In a flexure-guided stage, a 0.3 mm steel strip is held at its middle and bends on both sides. Please design the piece that presses this middle onto its pad.

Datum: the strip's face, on the lower dowel's axis. The pad is 5.5 mm wide and reaches from 7.5 mm below the datum to 10.5 mm above. The strip must start to bend exactly at the pad's edges. Two Ø2 dowels stand 1.5 mm out of the strip, at 0 and 7.8 mm up; they locate the strip closely. The pad has M2 threads 4 mm above and below the datum.

A wall stands 2.2 mm from the strip's face, at one of the clamps a sensor's carrier stands only 1.95 mm from it, and a cover lies 11 mm above the datum. In an overload each side of the strip moves 0.15 mm and pulls on the clamp with 22 N mm. We need 600 a year for an indoor instrument.

The bar sets where the leaf begins, so it copies the pad: 5.5 mm wide and 18 mm high. I cut it by laser from 1.5 mm stainless 304 and then countersink and ream it in a jig.

The sensor's carrier leaves 1.95 mm, so screw heads must not stand out. Two M2 countersinks of 4.5 mm keep them flush. They go 1.05 mm deep and leave 0.45 mm under the cone.

The strip already fits both dowels. If the bar did too, a small error in their spacing would stop it from going on. So only the lower hole locates, at 2.03 mm, and the upper one is 2.2 mm and clears its dowel. The screws stop the bar from turning.

The bar is as thick as the dowels stand out, so their ends finish flush as well.

The model, in CadQuery:

```python
"""Middle bar. Clamps the middle of a strip to its pad. It sits on the lower dowel and clears the upper one. It is drawn lying flat, with its origin at the datum: Y points up, and Z away from the strip"""

import cadquery as cq

AXIS_Z = 10.5
M2_CLEAR = 2.4
M2_HEAD = 4.5
STRIP_LOOSE = 2.03
STRIP_FREE = 2.2
DECK_TOP = 21
LEAF_H = 15
BAR_W, BAR_T, BAR_PITCH = 5.5, 1.5, 8  # clamp bars
PIN_PITCH, CLAMP_TOP = 7.8, DECK_TOP - AXIS_Z  # a middle clamp's second dowel and its top, above the axis

BAR_SCREWS, MIDDLE_PINS = [(0, s * BAR_PITCH / 2) for s in (-1, 1)], [(0, 0), (0, PIN_PITCH)]


def clamp_bar(top, *sizes):
    """sizes: of the hole for each dowel, from the middle upward."""
    bar = (
        cq.Workplane("XY")
        .box(BAR_W, top + LEAF_H / 2, BAR_T, centered=(True, False, False))
        .translate((0, -LEAF_H / 2, 0))
        .faces(">Z")
        .workplane(origin=(0, 0, BAR_T))
        .pushPoints(BAR_SCREWS)
        .cskHole(M2_CLEAR, M2_HEAD, 90)
    )
    for d, at in zip(sizes, MIDDLE_PINS):
        bar = bar.pushPoints([at]).hole(d)
    return bar


result = clamp_bar(CLAMP_TOP, STRIP_LOOSE, STRIP_FREE)
```
